This frame surrounds two hot blocks in the top of a bench heater and leads spills into the pan below. Datum: centre of the opening at the housing's top face, z up.

- Blocks, 152 x 95 mm together, at 150 °C, are lowered through it; their tops end at z = 1.
- The pan's rim is at z = -16.5: 156.3 x 98.3 mm inside, 164 x 106 mm outside. Ears on it have M2.5 threads at (±44, ±53.5).
- A 3 mm sponge gasket on the rim must be squeezed to 2.1 mm.
- The housing softens near 100 °C. It has a recess of 181.4 x 123.4 mm, 3.5 mm deep, with an opening of 171.4 x 113.4 mm in its floor. A sponge ring 5 mm wide lies on that ledge.

The sponges push up with about 100 N in all. Wiped with ethanol. 2,000 a year.

Beside 150 °C metal, the housing's own plastic would soften, so the frame is a separate PPSU moulding that rests on the pan.

Its plate is 180 x 122 mm, with a border raised 1.5 mm that turns spills inward. The mouth narrows from 155 x 97 to 154.2 x 96.2 mm, so drips fall about 1 mm inside the pan's rim. A 1 mm chamfer guides the blocks.

Below, a lip reaches down 14.4 mm to the gasket and a 1.6 mm skirt locates the sponge ring. Together with the plate they form a channel, which is stiff against 100 N between only four screws.

At each screw the channel is filled to a post that goes 2.1 mm past the lip and stands on the pan's ear. That fixes the gasket's squeeze however hard the screw is turned.

All walls are drafted along one pull, so a two-plate tool does it.

The part in CadQuery (millimetres):

```python
"""Well bezel. A frame of channel section that bears the well's heat; its raised border keeps spills off the housing."""

import math
import cadquery as cq

FOOT_H = 12
BASE_T = 1.5
HEIGHT = 91
RIB_DRAFT = 0.5
WELL_L = 154
WELL_W = 96
WELL_H = 45.5
BEZEL_L, BEZEL_W, BEZEL_T, BEZEL_R, BEZEL_BORDER, BEZEL_DROP, LEAD_IN = 180, 122, 2.5, 2, 4.5, 1.5, 1
MOUTH_L, MOUTH_W = WELL_L + 1, WELL_W + 1
SCREW_X, SCREW_Y = 44, 53.5
BEZEL_SCREWS = [(x, y) for x in (-SCREW_X, SCREW_X) for y in (-SCREW_Y, SCREW_Y)]
BEZEL_HOLE = 2.8
BEZEL_SINK = 4.7
GASKET_T, SEAL_T, SQUEEZE = 3, 5, 0.3  # sponge on the well's rim, and square sponge on the housing's ledge
SKIRT_L, SKIRT_W = BEZEL_L - 2 * SEAL_T, BEZEL_W - 2 * SEAL_T  # stiffens the bezel and locates the seal
SKIRT_T = 1.6
SKIRT_R = 2.2
LIP_T, LIP_DRAFT = 2.5, 1.5  # the bezel's lip carries the well's wall up to the top
STOP_W = 6
STOP_Y = 51.2
STANDOFF_H = 29
RIM = FOOT_H + BASE_T
TOP = RIM + HEIGHT
WELL_Z = RIM + STANDOFF_H
STOP_H = TOP - WELL_Z - WELL_H  # the bezel's only hard seat is on the well
LIP_H = STOP_H - GASKET_T * (1 - SQUEEZE)
DISH = BEZEL_T - BEZEL_DROP  # the bezel's floor above the housing


def tan(degrees):
    return math.tan(math.radians(degrees))


def rounded(length, width, radius):
    return cq.Sketch().rect(length, width).vertices().fillet(radius)


def drafted(length, width, radius, at, top, bottom, draft):
    """A rounded block from top to bottom that has its sizes at the height at, and narrows downward."""
    grow = (top - at) * tan(draft)
    return (
        cq.Workplane("back", origin=(0, 0, top))
        .placeSketch(rounded(length + 2 * grow, width + 2 * grow, radius + grow))
        .extrude(top - bottom, taper=draft)
    )


def bezel_mouth():
    """The opening that leads the blocks into the well."""
    return drafted(MOUTH_L, MOUTH_W, 1, DISH, DISH, -LIP_H, LIP_DRAFT)


def stops(width, inner, outer, top, bottom):
    """A patch round each bezel screw, from top to bottom, that narrows downward."""
    return (
        cq.Workplane("back", origin=(0, 0, top))
        .rarray(2 * SCREW_X, inner + outer, 2, 2)
        .rect(width, outer - inner)
        .extrude(top - bottom, taper=RIB_DRAFT)
    )


# between lip and skirt
channel = (
    drafted(SKIRT_L - 2 * SKIRT_T, SKIRT_W - 2 * SKIRT_T, SKIRT_R - SKIRT_T, -BEZEL_DROP, -BEZEL_DROP, -LIP_H, -RIB_DRAFT)
    .cut(drafted(MOUTH_L + 2 * LIP_T, MOUTH_W + 2 * LIP_T, 1 + LIP_T, -LIP_H, -BEZEL_DROP, -LIP_H, RIB_DRAFT))
    .cut(stops(STOP_W + 2 * LIP_H * tan(RIB_DRAFT), WELL_W / 2, BEZEL_W / 2, 0, -LIP_H))
)

recess = drafted(BEZEL_L - 2 * BEZEL_BORDER, BEZEL_W - 2 * BEZEL_BORDER, 1, BEZEL_T, BEZEL_T, DISH, 5)
bezel = (
    cq.Workplane("XY")
    .placeSketch(rounded(BEZEL_L, BEZEL_W, BEZEL_R))
    .extrude(BEZEL_T, taper=2)
    .cut(recess)
    .faces("+Z")
    .edges()
    .fillet(0.5)
    .union(drafted(SKIRT_L, SKIRT_W, SKIRT_R, 0, 0, -LIP_H, RIB_DRAFT))
    .cut(channel)
    .cut(bezel_mouth())
)
bezel = bezel.edges(
    cq.selectors.BoxSelector(
        (-MOUTH_L / 2 - 1, -MOUTH_W / 2 - 1, DISH - 0.1),
        (MOUTH_L / 2 + 1, MOUTH_W / 2 + 1, DISH + 0.1),
    )
).chamfer(LEAD_IN)
bezel = bezel.union(stops(STOP_W, STOP_Y, SKIRT_W / 2 - 0.2, -LIP_H, -STOP_H))
bezel = (
    bezel.copyWorkplane(cq.Workplane("XY", origin=(0, 0, DISH)))
    .pushPoints(BEZEL_SCREWS)
    .cskHole(BEZEL_HOLE, BEZEL_SINK, 90, depth=DISH)
)
screw_holes = (
    cq.Workplane("XY", origin=(0, 0, -STOP_H))
    .pushPoints(BEZEL_SCREWS)
    .circle(BEZEL_HOLE / 2 + STOP_H * tan(RIB_DRAFT))
    .extrude(STOP_H, taper=RIB_DRAFT)
)

result = bezel.cut(screw_holes)
```
